We need the rear part of an open frame that carries a coil of glass capillary in a chromatograph oven.

Datum: the coil's axis is Z, the front is -Y, and Z = 0 is the level of the front piece's two ends.

- **Front piece:** round 2 mm stainless 304. Its ends sit at X ±75.5, Y -14.7, and this part continues them in line, heading outward and rearward at 60° to the X axis.
- **Coil:** 88 mm mean radius, in four bundles 1.8 mm wide and up to 2.2 mm high, at Z -5.2, -10.4, -15.6 and -20.8. It pushes outward.
- **Ties:** at 0, 60, 120 and 180° from +X, yarn needs something to hold above and below the coil. Keep 2 mm between coil and frame, and 4 mm outside the coil for tying.
- **Room:** 105 mm radius, Z +3 to -29.
- **Load:** a 5 N squeeze across the frame.
- **Heat:** up to 340 °C.

Quantity: 20,000 a year.

The front piece ends in 2 mm stainless 304, so I carry on in the same wire, which welds to it and stands 340 °C. CNC bending from coil needs no special tool at 20,000 a year.

At each of the four tie stations the wire runs out from 84 to 94 mm radius, crosses 25 mm to the other level and comes back. One wire so gives an arm above and below the coil. Four crossings bring it back to Z = 0 for the second joint. The lower arm clears the coil by 2.1 mm, and the upright by 4.1 mm.

As a plain ring, 5 N gives 5 x 94 / 3.14 = 150 N mm, or 190 MPa. That is just under the 205 MPa yield of weld-softened wire, so it needs a test.

All 16 bends have a 3 mm centreline radius, for one tool. The shortest straight between them is 5.3 mm. The square-cut ends stand 17 mm from the nearest corner, so clamps can hold them for butt welding. Passivation follows the weld.

CAD program (OpenSCAD, mm):

```openscad
// Cage wire. Z = 0 here is 29.1 mm below the brief's datum: the two ends stand at Z = 29.1.

$fn = 96;

WIRE_D = 2;
BEND_R = 1.5 * WIRE_D;
CORNERS = 6;
BAY = 360 / CORNERS;
CHORD_R = 84;
UPRIGHT_R = 94;
BRACKET_HEIGHT = 25;
LOWER_Z = 4.1;  // the cage lies on its lower knots
UPPER_Z = LOWER_Z + BRACKET_HEIGHT;
WELD_FROM_CORNER = 17;

function polar(r, angle, z = 0) = [r * cos(angle), r * sin(angle), z];

function unit(v) = v / norm(v);

// Out along one arm, across to the other plane and in again.
function bracket(corner) =
    let (first = corner % 2 == 1 ? LOWER_Z : UPPER_Z,
         second = corner % 2 == 1 ? UPPER_Z : LOWER_Z)
    [for (p = [[CHORD_R, first], [UPRIGHT_R, first], [UPRIGHT_R, second], [CHORD_R, second]])
        polar(p[0], corner * BAY, p[1])];

// Stations [point, direction] round the bend at b, between a and c.
function bend(a, b, c) =
    let (u = unit(b - a),
         v = unit(c - b),
         turn = acos(u * v),
         inward = unit(v - u * (u * v)),
         start = b - u * (BEND_R * tan(turn / 2)),
         steps = ceil($fn * turn / 360))
    [for (i = [0 : steps])
        let (t = turn * i / steps)
        [start + BEND_R * (sin(t) * u + (1 - cos(t)) * inward),
         cos(t) * u + sin(t) * inward]];

// From the right weld through the given bends, and through their mirror images to the left weld.
function wire_path(bends) =
    let (right = concat([bracket(0)[0] - polar(WELD_FROM_CORNER, BAY)], bends),
         left = [for (i = [len(right) - 1 : -1 : 0]) [-right[i][0], right[i][1], right[i][2]]],
         points = concat(right, left),
         last = len(points) - 1)
    concat(
        [[points[0], unit(points[1] - points[0])]],
        [for (i = [1 : last - 1]) each bend(points[i - 1], points[i], points[i + 1])],
        [[points[last], unit(points[last] - points[last - 1])]]
    );

function cage_path() = wire_path(concat(bracket(0), bracket(1)));

// Normals along the path, each turned from the one before without twist.
function normals(path, normal, i = 0) =
    i == len(path) - 1 ? [normal] :
    let (t0 = path[i][1],
         t1 = path[i + 1][1],
         next = normal - (t0 + t1) * ((normal * t1) / (1 + t0 * t1)))
    concat([normal], normals(path, next, i + 1));

// Round wire along a path that starts horizontally.
module wire(path, d) {
    sides = $fn;
    rings = len(path);
    across = normals(path, [0, 0, 1]);

    points = [
        for (i = [0 : rings - 1])
            let (x = across[i], y = cross(path[i][1], x))
            for (j = [0 : sides - 1])
                let (angle = 360 * j / sides)
                path[i][0] + d / 2 * (cos(angle) * x + sin(angle) * y)
    ];
    skin = [
        for (i = [0 : rings - 2], j = [0 : sides - 1])
            let (k = (j + 1) % sides)
            [i * sides + j, (i + 1) * sides + j, (i + 1) * sides + k, i * sides + k]
    ];
    start_face = [for (j = [0 : sides - 1]) j];
    end_face = [for (j = [sides - 1 : -1 : 0]) (rings - 1) * sides + j];

    polyhedron(points = points, faces = concat([start_face], skin, [end_face]), convexity = 10);
}

wire(cage_path(), WIRE_D);
```
